In a lifting column, a pinion turns on a fixed 30 mm axle between two plates. Something must keep it from wandering toward one of them. Measured along the axle from the pinion's mid-plane, the flange of its bronze bush ends at 18 mm and the plate's inner face is at 88 mm. The flange is 42 mm in outside diameter.

The axle is pushed in endwise during assembly. There is only light side thrust, since the teeth are straight. The pinion makes less than one turn over the whole lift, at a few millimetres a second, in greasy surroundings. The pinion needs some end play, about half a millimetre on this side. There is free space to 25 mm from the axis. We build 150 columns a year, with one of these in each.

A plain tube is enough, because nothing but light end thrust reaches it. Stock aluminium tube of 38 × 3.5 mm has a 31 mm bore, so it slips over the 30 mm axle with 0.5 mm all round and needs no boring. Its outside stays within the 42 mm bush flange, so nearly all of its end face bears on bronze.

The space is 88 − 18 = 70 mm. I cut the tube to 69.5 mm, which leaves the half millimetre of play. Sawing holds that length well enough, and tumbling takes off the burrs that would otherwise score the bush. No holes, steps or coating are needed.

CAD program (build123d, mm):

```python
"""Short spacer. z = 0 is its end toward the pinion, 18.5 from the pinion's mid-plane."""

from build123d import *

GUIDE_H = 36
RAIL_SEAT = 5
BLOCK_SEAT = 5
BLOCK_PAD = (90, 235, 12)
TUBE_Y = 100
INNER_RAIL_Y = TUBE_Y / 2 + BLOCK_PAD[2] - BLOCK_SEAT + GUIDE_H
STAGE_Y = INNER_RAIL_Y - RAIL_SEAT
FACE_WIDTH = 30
BUSH_FLANGE = 3
ON_BASE = (Align.CENTER, Align.CENTER, Align.MIN)
AXLE_SPACER = (38, 3.5)  # tube
length = STAGE_Y - FACE_WIDTH / 2 - BUSH_FLANGE - 0.5

with BuildPart() as spacer:
    Cylinder(AXLE_SPACER[0] / 2, length, align=ON_BASE)
    Cylinder(AXLE_SPACER[0] / 2 - AXLE_SPACER[1], length, align=ON_BASE, mode=Mode.SUBTRACT)

result = spacer.part
```
